In a toy's battery holder one contact joins two AAA cells in series.

Datum: the holder's rim plane, with the middle of the end wall as x 0, mm. The holder opens downward.

- End wall: 1.4 thick at the rim and thicker upward, with 0.6° of draft on each face, and with a notch 17.4 wide and 0.75 deep in its rim. The contact goes on from there, without fasteners.
- Frame: the holder's rim is screwed down on it, so that it closes the notch from below and keeps the contact on.
- Cell axes: x ±5.6, 5.1 above the rim.
- One cell presents its plus pip, 3.7 across and 1.2 long. A rib beside it holds a reversed cell's flat end 1.45 off the wall, and that must not make contact.
- The other side carries a coil spring, 3.5 inside, soldered on before fitting.
- Push from each cell: about 3.4 N. Current: 1.7 A for a second or so.
- The room inside is 10.5 high.
- 100,000 a year.

A U-shaped clip needs no fastener. Its gap is 1.36 mm, and the wall is 1.4 mm thick at the rim and 1.54 mm at the outer leg's end, so it grips by springing 0.18 mm there. The inner leg is 8.3 mm high and backs both cells; the outer one, 6.5 mm, only clamps.

Brass C260, 0.3 mm thick, springs, solders and forms well, and nickel plating keeps the contact faces clean. Stamping cuts and bends it in one die. The inside bend radius is 0.4 mm.

Two dimples, 0.6 mm high, are pressed 11.2 mm apart. One stands about 0.9 mm off the wall: a pip reaches it, while a reversed cell stops at 1.45 mm. The other is 3.4 mm across at its foot and centres the 3.5 mm spring for soldering.

The strip is 17.2 mm wide. Between the cells its resistance is under a milliohm, which 1.7 A does not notice.

The part in build123d (millimetres):

```python
"""Bridge."""

from build123d import *

WALL = 1.4
KEEL_Z = 10.2
AAA_PITCH = 11.2
CASE_Z = KEEL_Z + 2 * WALL
AAA_Z = 18.1
CONTACT_T, CONTACT_R, CONTACT_Z = 0.3, 0.4, CASE_Z + 0.05
CONTACT_IN, CONTACT_OUT, CONTACT_CORNER = 8.3, 6.5, 0.8
CONTACT_GRIP = 0.04
DIMPLE_D, DIMPLE_H = 2.2, 0.6  # meets a cell's plus pip, or centres a spring
BRIDGE_W = AAA_PITCH + 6


def rod(start, way, diameter, length, end_diameter=None, lead_in=0):
    """A round bar or cone; here it shapes the dimples."""
    end_r = (end_diameter or diameter) / 2
    tip = [(end_r, length - lead_in), (end_r - lead_in, length)] if lead_in else [(end_r, length)]
    with BuildPart() as body:
        with BuildSketch(Plane.XZ):
            Polygon((0, 0), (diameter / 2, 0), *tip, (0, length), align=None)
        revolve(axis=Axis.Z)
    return Plane(start, z_dir=way) * body.part


def contact(width, dimples, tag=0):
    """A U that clips over an end wall of the holder: y = 0 is the wall's middle, and the long leg, at -y, carries a dimple for each cell.
    z = 0 is the underside of the clip's closed end, 0.05 above the holder's rim. The frame under the rim shuts it in."""
    inner = (WALL - CONTACT_GRIP) / 2
    outer, tag_z = inner + CONTACT_T, CONTACT_OUT - CONTACT_T
    tight, wide = [(inner, CONTACT_T), (-inner, CONTACT_T)], [(-outer, 0), (outer, 0)]
    top = [(outer, tag_z), (outer + tag, tag_z), (outer + tag, CONTACT_OUT)] if tag else [(outer, CONTACT_OUT)]
    with BuildPart() as clip:
        with BuildSketch(Plane.YZ) as side:
            Polygon(*wide, *top, (inner, CONTACT_OUT), *tight, (-inner, CONTACT_IN), (-outer, CONTACT_IN), align=None)
            if tag:
                tight, wide = [*tight, (outer, tag_z)], [*wide, (inner, CONTACT_OUT)]
            for corners, radius in ((tight, CONTACT_R), (wide, CONTACT_R + CONTACT_T)):
                fillet([side.vertices().sort_by_distance(corner)[0] for corner in corners], radius)
        extrude(amount=width / 2, both=True)
        ends = [e for e in clip.edges().filter_by(Axis.Y) if e.center().Z > CONTACT_OUT - 0.1 and e.length < 2 * CONTACT_T]
        fillet(ends + (clip.edges().filter_by(Axis.Z).group_by(Axis.Y)[-1] if tag else []), CONTACT_CORNER)
        for x in dimples:
            for y, mode in ((-outer, Mode.ADD), (-inner, Mode.SUBTRACT)):
                add(rod((x, y, AAA_Z - CONTACT_Z), (0, -1, 0), DIMPLE_D + 2 * DIMPLE_H, DIMPLE_H, DIMPLE_D), mode=mode)
    return clip.part


with BuildPart() as bridge:
    add(contact(BRIDGE_W, [AAA_PITCH / 2, -AAA_PITCH / 2]))

result = bridge.part
```
